Two of these per cylinder stop a tool plate from turning; that is 10,000 a year.

Datum: the plate's underside. Above it the plate is 10 mm thick, with a 4.2 mm hole and a seat at 6 mm for an M4 round nut, 3.5 mm high. The rod must stay below the plate's top.

Below it, the rod slides in a plain bush of 8 mm bore and 12 mm length. The bush spans 5.5 to 17.5 mm below the datum when retracted, and 10.5 to 22.5 mm when extended, 5 mm further out. Behind it is a 9 mm channel, which ends 31.5 mm below the datum when retracted, at the rear screw. That screw is hollow, with an M6 thread right through.

While the nut is tightened, the rod can be held only from its far end, by a 4 mm hexagon key on the axis.

Side load on the plate is up to 65 N, acting at the plate's top. Dry workshop air, -20 to 80 °C.

The bush must stay filled at full extension, so the rod reaches 24 mm below the plate. Its end chamfer takes 1 mm, and the full diameter still passes the bush by 0.5 mm. Retracted, 7.5 mm remains to the end of the channel.

It is turned from stainless 303 and ground to 7.97 mm, 0.03 mm under the bush. A shoulder bears on the plate, and a 4 mm stud passes through it. The stud is 9.7 mm long, 0.3 mm below the plate's top, and its upper 5.5 mm is threaded, so the thread starts inside the plate and the nut runs down fully.

If the stud took the side load without help from the shoulder, it would bend most at the start of its thread: 65 N x 5.8 mm / 3.04 mm³ = 124 MPa, against a yield of about 190.

The tail has a broached hexagon, 4.05 mm across flats and 4 mm deep, with a countersunk mouth that guides the key in.

CAD program (build123d, mm):

```python
"""Guide rod. The shoulder that bears on the yoke plate is z = 0."""

import math
from build123d import *

EDGE = 0.3
DRILL_POINT = 140
ROD_EDGE = 0.5
GUIDE_NOMINAL = 8
GUIDE_D = GUIDE_NOMINAL - 0.03  # f8
GUIDE_L = 24
STUD_D = 4
STUD_L = 9.7
STUD_POINT = 0.5
KEY_AF, KEY_DEPTH = 4.05, 4  # in the tail, for a 4 mm hexagon key, which comes in through the hollow rear screw
KEY_PILOT, KEY_DRILL, KEY_MOUTH = 4.2, 5.5, 5


def turned(points):
    """A solid of revolution about z, from its (radius, z) outline."""
    with BuildPart() as body:
        with BuildSketch(Plane.XZ):
            Polygon(*points, align=None)
        revolve(axis=Axis.Z)
    return body.part


def drill_tip(d):
    return d / 2 / math.tan(math.radians(DRILL_POINT / 2))


r, stud, pilot, mouth = GUIDE_D / 2, STUD_D / 2, KEY_PILOT / 2, KEY_MOUTH / 2
key_hole = turned([(0, 0), (mouth, 0), (pilot, mouth - pilot), (pilot, KEY_DRILL), (0, KEY_DRILL + drill_tip(KEY_PILOT))])
with BuildPart() as rod:
    with BuildSketch(Plane.XZ):
        Polygon((0, -GUIDE_L), (r - ROD_EDGE, -GUIDE_L), (r, 2 * ROD_EDGE - GUIDE_L), (r, -EDGE), (r - EDGE, 0),
                (stud, 0), (stud, STUD_L - STUD_POINT), (stud - STUD_POINT, STUD_L), (0, STUD_L), align=None)
    revolve(axis=Axis.Z)
    # The socket by which the rod is held while its nut is turned
    with Locations((0, 0, -GUIDE_L)):
        add(key_hole, mode=Mode.SUBTRACT)
    with BuildSketch(Plane.XY.offset(-GUIDE_L)):
        RegularPolygon(KEY_AF / 2, 6, major_radius=False)
    extrude(amount=KEY_DEPTH, mode=Mode.SUBTRACT)

result = rod.part
```
